A robot's forearm is an aluminium tube, 66 mm outside and 60 inside, and its wrist joint must come off for repair. This piece ends the tube for good and plugs into the joint's housing. The datum is the housing's end face, 71 mm across with its rubber band, and the tube's end is 10 mm away. The housing's socket is 62 mm in bore and 8.5 mm deep. Six M3 x 10 countersunk screws come in radially, 4.5 mm inside the face, at 30 degrees and every 60 from there. They pass 3.3 mm of wall first. A 4 mm pin at 0 degrees, at the same depth, sets the angle. The joint can load the seam with 35 Nm of bending. Leads with plugs run through and want 40 mm clear. Two hundred a year are needed.

The tube can be welded but the joint must unscrew, so the collar has a weld nose at one end and a machined spigot at the other. It is turned from 6061-T6, the usual alloy for a welded tube like this.

The nose is 59.9 mm across and 16 mm long, which lines the collar up in the tube. Outside, it tapers from 71 mm at the housing to 66 at the tube.

Welding pulls the piece out of true. The spigot therefore keeps some stock, and is finished to 61.96 mm and drilled on the welded link. It is 8 mm long, so the shoulder seats before the spigot touches bottom.

The bore is 48 mm and leaves a 7 mm wall, just enough for the 6.9 mm that the screws reach in with their heads 0.2 mm below the surface. Bending puts 2 x 35,000 / (6 x 31) = 376 N on the worst screw, about 75 MPa in shear. The pin hole is reamed.

CAD program (CadQuery, mm):

```python
"""Wrist collar. The housing's end face lies at z = -1, and z points toward the tube."""

import cadquery as cq

FORE_TUBE_D = 66
LINK_WALL = 3
WRIST_COLLAR_SEAT = 9
SEAM = 1
FIT = 0.04
CLOCK_PIN = 4
branch_d = 71
hub_d = 62
hub_z = (-9.5, -1.5)
seam_screw = (3, 10, 6)


def drill(body, d, angles):
    """Cuts the holes; threads stand at their major diameter."""
    tool = (
        cq.Workplane("YZ", origin=(bore - 2, 0, sum(hub_z) / 2))
        .circle(d / 2)
        .extrude(hub_d / 2 - bore + 3)
    )
    for angle in angles:
        body = body.cut(tool.rotate((0, 0, 0), (0, 0, 1), angle))
    return body


r, end = (hub_d - FIT) / 2, hub_z[0] + 0.5
bore, nose = hub_d / 2 - 7, FORE_TUBE_D / 2 - LINK_WALL - 0.05

profile = [
    (bore, end),
    (r - 0.6, end),
    (r, end + 0.6),
    (r, -SEAM),
    (branch_d / 2, -SEAM),
    (branch_d / 2, 3),
    (FORE_TUBE_D / 2, WRIST_COLLAR_SEAT),
    (nose, WRIST_COLLAR_SEAT),
    (nose, 24),
    (nose - 1, 25),
    (bore, 25),
]

part = cq.Workplane("XZ").polyline(profile).close().revolve(360, (0, 0, 0), (0, 1, 0))

# The circle of screws under a seam's band.
d, _, count = seam_screw
part = drill(part, d, [180 / count + 360 * k / count for k in range(count)])

# The pin that stands out of a hub or collar, and clocks it in its socket.
part = drill(part, CLOCK_PIN, [0])

result = part
```
